- We need 3,000 upper shells a year for a laboratory balance. Each covers the electronics, holds display and keys, and carries 1.3 kg of shield glass.
- Datum: bench, below the middle of the shield's front; x right, y rear, z up, mm.
- Base: cups at (±86, 28), (±86, 148), bottoms z 63; plate at (±87, -72), z 34.
- Shield frame: stands on z 83, x ±90, y 0 to 178; screwed to the deck at (±76, 13). Its two posts take M3 screws from below at (±77.5, 166).
- Chamber floor: 260 cm², 0.8 thick, underside z 92, screwed at (0, 49), (0, 129); passes on 12 N.
- Pan shaft: 15 thick, at (0, 89); its flange sinks to z 95.2.
- Cell cover: top z 77.3. With the floor out, a driver reaches 5 mm screw heads at (±33.5, 12.5).
- Earth spring: 6 thick, at (30, 89), from the cell cover to the chamber floor; the shell grips its upper end.
- Sockets at z 61: DC at x -45; D-sub at x 38, out to y 197.7 before the shell is lowered.
- Key foil: 0.3 thick, six keys; display 115 x 30, under a window 120 x 35 x 1.
- Display board: parallel to the console, its upper face 10 below the console's; six 2.2 mm screws at x ±30, ±68 and ±22, which lie 23, 67 and 88 down the slope from y -6, z 83.
- Bubble level: 12.7 x 7, at (80, -28.3), bottom z 60.
- 5 ml spilled in the chamber stays out of the cell. Wiped with 70% ethanol.

This shell has to keep spills out of the cell although a shaft, a screwdriver and an earth spring pass through it. It is injection-moulded ABS with 2.5 mm walls and 1.5° of draft on the skirt.

- **Collar:** it grows out of the deck round the pan's shaft and ends at z 94.7. That is 1.9 mm above the floor. Spread over all 260 cm², 5 ml would stand 0.2 mm deep, but water left in a puddle on steel can stand about 3 mm deep. Then only the edge of the collar's rim holds it back, so 5 ml of water must be poured against the collar of a trial shell before the mould is made. The sunken flange still clears it by 0.5 mm.
- **Driver tubes:** two tubes run from just above the cell cover to z 92, where the chamber floor shuts them.
- **Spring tube:** it ends at z 90, 7 mm above the deck, so what seeps past the floor onto the deck stays below its rim.
- **Floor screws:** their pilots are blind, with 1.8 mm of plastic left below, so no spill can follow the threads.
- **Socket notches:** they run out at the skirt's lower edge. The shell can drop over the protruding D-sub socket.
- **Console:** it slopes at 22°. A recess 0.3 mm deep takes the foil flush, and openings under the keys let it flex.
- **Display screws:** their six pilots stand square to the console, 22° off the mould's draw, so they are drilled after moulding.

CAD program (FreeCAD, mm):

```python
"""Housing."""

import FreeCAD as App
import Part
from FreeCAD import Vector
from math import atan2, radians, sin, tan

WALL, DRAFT = 2.5, 1.5
BODY_X, BODY_REAR, LEDGE_Z = 106.5, 195.5, 76
TIER_X, TIER_REAR, DECK_Z = 99.5, 188, 83
CONSOLE_X, CONSOLE_FRONT, CONSOLE_BOW = 103.5, -106, 460
WAIST_Y, BROW_Y = (-8, 16), (3, 8)  # where the side swells out, and where the deck drops to the ledge
SLOPE, CREASE_Y = 22, -6
NOSE_Z, SKIRT_Z, RAMP_Y = 30, 45, (-8, 6)
PANEL = App.Placement(Vector(0, CREASE_Y, DECK_Z), App.Rotation(Vector(1, 0, 0), SLOPE))
PAN_Y = 89
PAN_Z = 101
PAN_T = 0.6
PAN_RIM = 4
FOIL_T = 0.3
EMBOSS = 0.5
KEY_SPAN, SMALL_SPAN = 15, 20  # the foil is free to give so far round each key, and further round the two small, stiff ones
KEYPAD_X, KEYPAD_TOP, KEYPAD_FRONT, KEYPAD_BOW = 93.5, -10, -97.5, 380
WINDOW_W, WINDOW_H, WINDOW_Y, LENS_T, LENS_LAP = 115, 30, -47, 1, 2.5
KEYS = {"on": (-72, -50.5, 12.5), "cal": (-45.5, -77, 22), "mode": (-20.5, -77, 22), "menu": (4.5, -77, 22),
        "tare": (37.5, -77, 38), "print": (72, -50.5, 12.5)}  # x, y, width
LEVEL_AT, LEVEL_D, LEVEL_Z = (80, -24), 13, 60
SWITCH_H = 10
KEY_PLAY = 0.2
PCB_T = 1.6
DISPLAY = PANEL * App.Placement(Vector(0, 0, EMBOSS - FOIL_T - KEY_PLAY - SWITCH_H - PCB_T), App.Rotation())
DISPLAY_HOLES = [(s * x, y) for x, y in ((30, -23), (68, -67), (22, -88)) for s in (-1, 1)]
PILOT_D, PILOT_DEPTH = 1.8, 8.5
BASE_T = 4
PILLAR_Z = 63
PILLARS = [(s * 86, y) for y in (28, 148) for s in (-1, 1)]
NOSE_SCREWS = [(s * 87, -72) for s in (-1, 1)]
COVER_Z = 77.3
TUBE_Z = COVER_Z + 0.4
JACK_X, SERIAL_X = -45, 38  # DC barrel 5.5 x 2.1 and nine-pin D-sub for RS-232
NOTCH_Z = 68
SPRING_AT, SPRING_D = (30, PAN_Y), 6
FLOOR_Z = 92
FLOOR_T = 0.8
POST_X = 77.5
POST_Y = 166
POSTS = [(-POST_X, POST_Y), (POST_X, POST_Y)]
FRAME_SCREWS = [(-76, 13), (76, 13)]
FLOOR_SCREWS = [(0, PAN_Y - 40), (0, PAN_Y + 40)]
COLLAR_D = 22
CHIMNEY_D = 8.2
ANCHOR_Y = 74
CORNER_SCREWS = [(s * 33.5, ANCHOR_Y + 2.5) for s in (-1, 1)]
SOCKET_T = 1
OVERLOAD = round(PAN_Z - PAN_RIM - FLOOR_Z - FLOOR_T, 1)  # above 5 N the cone sinks on its spring until the pan's rim lands on the floor
COLLAR_Z = PAN_Z - PAN_T - SOCKET_T - OVERLOAD - 0.5


def corner(before, point, after, r):
    """Start, middle and end of the arc that rounds a corner; without a radius, the corner itself."""
    if not r:
        return [point]
    u, v = (before - point).normalize(), (after - point).normalize()
    half = u.getAngle(v) / 2
    reach = r / tan(half)
    return [point + u * reach, point + (u + v).normalize() * (r / sin(half) - r), point + v * reach]


def outline(pieces):
    """A closed wire through arcs (three points) and sharp corners (one point), with straight lines between them."""
    edges = []
    for piece, following in zip(pieces, pieces[1:] + pieces[:1]):
        if len(piece) == 3:
            edges.append(Part.Arc(*piece).toShape())
        if not piece[-1].isEqual(following[0], 1e-6):
            edges.append(Part.LineSegment(piece[-1], following[0]).toShape())
    return Part.Wire(edges)


def rounded(points, radii):
    """A polygon with a radius for each corner."""
    return outline([corner(points[i - 1], points[i], points[(i + 1) % len(points)], r) for i, r in enumerate(radii)])


def rectangle(x, y, w, h, r, z):
    """A rounded rectangle about x, y."""
    signs = ((-1, -1), (1, -1), (1, 1), (-1, 1))
    return rounded([Vector(x + i * w / 2, y + j * h / 2, z) for i, j in signs], [r] * 4)


def pad(x0, x1, y0, y1, z0, z1, draft, r):
    """A block that narrows by its draft from z0 to z1."""
    x, y, w, h = (x0 + x1) / 2, (y0 + y1) / 2, x1 - x0, y1 - y0
    t = (z1 - z0) * tan(radians(draft))
    return Part.makeLoft([rectangle(x, y, w, h, r, z0), rectangle(x, y, w - 2 * t, h - 2 * t, r - t, z1)], True, True)


def pins(places, d, z0, z1, draft=0.0):
    """Round bosses or holes that narrow by their draft from z0 to z1."""
    height, axis = abs(z1 - z0), Vector(0, 0, 1 if z1 > z0 else -1)
    tip = d / 2 - height * tan(radians(draft))
    if draft:
        return [Part.makeCone(d / 2, tip, height, Vector(x, y, z0), axis) for x, y in places]
    return [Part.makeCylinder(d / 2, height, Vector(x, y, z0), axis) for x, y in places]


def both_sides(half):
    return [*half, *[(-x, y, r) for x, y, r in reversed(half)]]


def bowed(front, bow, r, side, z):
    """An outline with a bowed front that meets the sides in radius r; side: x, y, radius of the right-hand corners."""
    centre, x = Vector(0, front + bow, z), side[0][0] - r
    middle = Vector(x, front + bow - ((bow - r) ** 2 - x ** 2) ** 0.5, z)
    out = (middle - centre).normalize()
    right = [middle + out * r, middle + (out + Vector(1, 0, 0)).normalize() * r, middle + Vector(r, 0, 0)]
    left = [Vector(-p.x, p.y, p.z) for p in reversed(right)]
    corners = both_sides(side)
    points = [right[-1], *[Vector(x, y, z) for x, y, _ in corners], left[0]]
    radii = [radius for _, _, radius in corners]
    return outline([left, [left[-1], Vector(0, front, z), right[0]], right,
                    *map(corner, points, points[1:], points[2:], radii)])


def under_skirt():
    """All that lies under the skirt's edge, which drops toward the nose."""
    low, high = (RAMP_Y[0], NOSE_Z), (RAMP_Y[1], SKIRT_Z)
    side = [(-200, -60), (300, -60), (300, high[1]), high, low, (-200, low[1])]
    wire = rounded([Vector(-200, y, z) for y, z in side], [0, 0, 0, 6, 14, 0])
    return Part.Face(wire).extrude(Vector(400, 0, 0))


def hull(inset=0.0):
    """The housing as a solid, or the room that lies so far inside it."""
    nose, body, rear, front, bow = CONSOLE_X - inset, BODY_X - inset, BODY_REAR - inset, CONSOLE_FRONT + inset, CONSOLE_BOW - inset
    crease = (CREASE_Y + inset * tan(radians(SLOPE / 2)), DECK_Z - inset)
    brow, ledge = (BROW_Y[0] - inset / 2, DECK_Z - inset), (BROW_Y[1] - inset / 2, LEDGE_Z - inset)

    # The plan shrinks by its draft toward the top
    swell = atan2(body - nose, WAIST_Y[1] - WAIST_Y[0])
    sections = []
    for z in (NOSE_Z - 2, DECK_Z + 2):
        t = (z - NOSE_Z + 2) * tan(radians(DRAFT))
        shift = t * tan(swell / 2)
        side = [(nose - t, WAIST_Y[0] + shift, 40 + t), (body - t, WAIST_Y[1] + shift, 40 - t), (body - t, rear - t, 8 - inset - t)]
        sections.append(bowed(front + t, bow - t, 28 - inset - t, side, z))
    plan = Part.makeLoft(sections, True, True)

    roof = [(crease[0] - 120, crease[1] - 120 * tan(radians(SLOPE))), (-130, 0), (210, 0), (210, ledge[1]), ledge, brow, crease]
    wire = rounded([Vector(-120, y, z) for y, z in roof], [0, 0, 0, 0, 3 + inset, 5 - inset, 15 - inset])
    shell = plan.common(Part.Face(wire).extrude(Vector(240, 0, 0))).Solids[0]

    # Round the rim, where the roof meets the sides
    top = []
    for face in shell.Faces:
        u0, u1, v0, v1 = face.ParameterRange
        if face.normalAt((u0 + u1) / 2, (v0 + v1) / 2).z > 0.2:
            top.append(face)
    edges = [edge for face in top for edge in face.Edges]
    rim = [edge for edge in edges if sum(edge.isSame(other) for other in edges) == 1]
    shell = shell.makeFillet(3 - inset * 0.9, rim)

    tier = pad(inset - TIER_X, TIER_X - inset, inset - 2, TIER_REAR - inset, LEDGE_Z - 6, DECK_Z - inset, 3, 7 - inset)
    tier = tier.makeFillet(2.5 - inset * 0.7, [edge for edge in tier.Edges if edge.CenterOfMass.z > DECK_Z - inset - 0.01])
    return tier.fuse(shell).removeSplitter()


def keypad_plan(grow, z):
    half, top, front, bow = KEYPAD_X + grow, KEYPAD_TOP + grow, KEYPAD_FRONT - grow, KEYPAD_BOW + grow
    return bowed(front, bow, 28 + grow, [(half, top, 15 + grow)], z)


def socket_notches():
    """Openings in the rear skirt for the DC and serial sockets"""
    notches = []
    z0, y = SKIRT_Z - 1, BODY_REAR - 6
    t = (NOTCH_Z - z0) * tan(radians(3))
    for x, w in ((JACK_X, 14), (SERIAL_X, 37)):
        x0, x1 = x - w / 2, x + w / 2
        points = [Vector(x0, y, z0), Vector(x1, y, z0), Vector(x1 - t, y, NOTCH_Z), Vector(x0 + t, y, NOTCH_Z)]
        notches.append(Part.Face(Part.makePolygon(points + points[:1])).extrude(Vector(0, 12, 0)))
    return notches


def cell_places(places):
    return [(-x, PAN_Y - y) for x, y in places]


def panel_cut(wire, height):
    """An opening drawn on the sloping panel, cut straight up."""
    return Part.Face(wire.transformed(PANEL.toMatrix())).extrude(Vector(0, 0, height))


LEVEL = PANEL.multVec(Vector(*LEVEL_AT, 0))
LEVEL_XY, CHIMNEYS = [(LEVEL.x, LEVEL.y)], cell_places(CORNER_SCREWS)

inside = DECK_Z - WALL
above_board = Part.makeBox(200, 120, 30, Vector(-100, -110, PCB_T)).transformed(DISPLAY.toMatrix())
bosses = []
for x, y in DISPLAY_HOLES:
    foot = DISPLAY.multVec(Vector(x, y, PCB_T))
    boss = pad(foot.x - 2.2, foot.x + 2.2, foot.y - 4.8, foot.y + 2.2, foot.z - 3, foot.z + SWITCH_H, -0.6, 2)
    bosses.append(boss.common(above_board))
bosses += pins(PILLARS, 7.5, PILLAR_Z, inside + 1, -1)
bosses += pins(NOSE_SCREWS, 7.5, NOSE_Z + BASE_T, DECK_Z, -1)
bosses += pins(FRAME_SCREWS, 6.5, inside - 7.5, inside + 1, -1)
bosses += pins(LEVEL_XY, LEVEL_D + 3.5, LEVEL_Z - 2, DECK_Z, -1)
bosses = Part.makeCompound(bosses).common(hull(WALL / 2))

housing = hull().cut([hull(WALL), under_skirt(), *socket_notches()])
housing = housing.fuse(bosses)

tubes = pins(FLOOR_SCREWS, 7, DECK_Z, FLOOR_Z, 1)
# Tubes from the cell's cover up through the deck keep spills and warm air out: for the pan, the corner-load screws and the earth spring
for places, d, top in (([(0, PAN_Y)], COLLAR_D, COLLAR_Z), (CHIMNEYS, CHIMNEY_D, FLOOR_Z), ([SPRING_AT], SPRING_D + 4, FLOOR_Z - 2)):
    tubes += pins(places, d, DECK_Z, top, 0.5)
    tubes += pins(places, d, inside, TUBE_Z, 0.5)
housing = housing.fuse(tubes).removeSplitter()

holes = pins([(0, PAN_Y)], COLLAR_D - 3.5, TUBE_Z, COLLAR_Z, 0.5)
holes += pins(CHIMNEYS, CHIMNEY_D - 2.8, TUBE_Z, FLOOR_Z, 0.5)
holes += pins([SPRING_AT], SPRING_D + 0.8, TUBE_Z, FLOOR_Z - 4, 1)
holes += pins([SPRING_AT], SPRING_D - 0.06, FLOOR_Z - 4, FLOOR_Z)  # grips the spring's upper coils
holes += pins(PILLARS, 2.9, PILLAR_Z, inside, 0.5)
holes += pins(NOSE_SCREWS, 2.9, NOSE_Z + BASE_T, NOSE_Z + 23, 0.5)
holes += pins(FLOOR_SCREWS, 2.45, FLOOR_Z, inside + 1.8, 0.5)  # blind, so that no spill follows the screws
holes += pins(FRAME_SCREWS, 2.4, DECK_Z, inside - 5.5, 0.5)
holes += pins(POSTS, 3.4, inside, DECK_Z)
holes += [hole.transformed(DISPLAY.toMatrix()) for hole in pins(DISPLAY_HOLES, PILOT_D, PCB_T, PCB_T + PILOT_DEPTH)]
holes += pins(LEVEL_XY, LEVEL_D, LEVEL_Z, DECK_Z, -1)
housing = housing.cut(holes)

housing = housing.cut(panel_cut(keypad_plan(0.3, -FOIL_T), 1))
lens = rectangle(0, WINDOW_Y - 0.2, WINDOW_W + 2 * LENS_LAP + 0.6, WINDOW_H + 2 * LENS_LAP + 1, 2, -FOIL_T - LENS_T)
housing = housing.cut(panel_cut(lens, 2))
openings = [rectangle(0, WINDOW_Y - 0.5, WINDOW_W + 1, WINDOW_H + 1, 2, -WALL - 0.1)]
for x, y, w in KEYS.values():
    openings.append(rectangle(x, y - 0.5, max(w, SMALL_SPAN), KEY_SPAN if w > SMALL_SPAN else SMALL_SPAN, 1.5, -WALL - 0.1))
housing = housing.cut([panel_cut(opening, 3) for opening in openings])

result = housing.removeSplitter()
Part.show(result)
```
